Air that slips past the filter of a robot vacuum carries dust into the fan. Seal the gap between the filter well's rim and the bin's lid, on three sides; the fourth, the front, is the air outlet and is sealed elsewhere.

Datum: the middle of the well's front edge, on the rim. The well's inside reaches 46.4 mm to each side and 38.2 mm back. The rim is flat. At the back it ends 42.2 mm from the datum, and at the sides the bosses of the lid's magnets, which hang down to 0.2 mm above the rim, begin 51 mm out.

The shut lid is 2 mm above the rim. It has a bead 1.2 mm wide and 0.7 mm high, which runs 48.4 mm out on both sides and 40.2 mm back. Magnets hold the lid down with only 10 N in all, and it must close fully every time. Dry dust, opened weekly. 100,000 a year.

With 10 N to shut the lid, the seal may use only a small part of it. The foam is therefore exactly 2 mm thick: it just fills the gap, and only the bead squeezes it, by 0.7 / 2 = 35%. The bead is about 177 mm long and 1.2 mm wide, or 212 mm². A soft open-cell polyurethane of 5 kPa at 25% pushes back with some 6 kPa at 35%, which makes 1.3 N; the foam that the bead drags down on both sides of it brings this to about 2 N. A thicker strip, squeezed by the same 35% over its whole width of 4 mm, would take 709 mm² × 6 kPa = 4.3 N, about twice as much of the magnets' pull.

The strip is 4 mm wide, with the bead on its middle, so the lid may sit a little off and still press on foam. That width also fills the rim at the back and stays 0.6 mm clear of the magnets' bosses at the sides.

It is one U-shaped piece, because joints at the corners would leak. Its ends are cut square at the well's front edge. A steel-rule die cuts it from sheet, and it is bonded to the rim so that it stays put when the lid opens.

The model, in CadQuery:

```python
"""Lid gasket. Soft open-cell polyurethane, 5 kPa at 25%. It just fills the room under the lid, and only the lid's bead squeezes it, with about 2 N.
The middle of the well's front edge lies at (0, -36.2, 0), the rim on z = 0, and the back toward -y."""

import cadquery as cq

WALL = 2
THIN = 1.6
DUCT_Y = -32
GASKET_ROOM = 2
BIN_FRONT = DUCT_Y - GASKET_ROOM
HOLDER_X = 48
HOLDER_Y = -76
HOLDER_BRIM = 2.4


def block(x, y0, y1, height):
    return cq.Workplane("XY", origin=(0, y0, 0)).box(2 * x, y1 - y0, height, centered=(True, False, False))


def well_rim(inner, outer, height):
    """A band round three sides of the filter well, measured outward from the middle of its gasket."""
    x, y = HOLDER_X + (HOLDER_BRIM - THIN) / 2, HOLDER_Y - (HOLDER_BRIM - THIN) / 2
    well = block(x + inner, y - inner, 0, height).edges("|Z").fillet(1.4)
    return block(x + outer, y - outer, BIN_FRONT - WALL - 0.2, height).cut(well)


half = (HOLDER_BRIM + THIN) / 2
foam = well_rim(-half, half, GASKET_ROOM)

result = foam
```
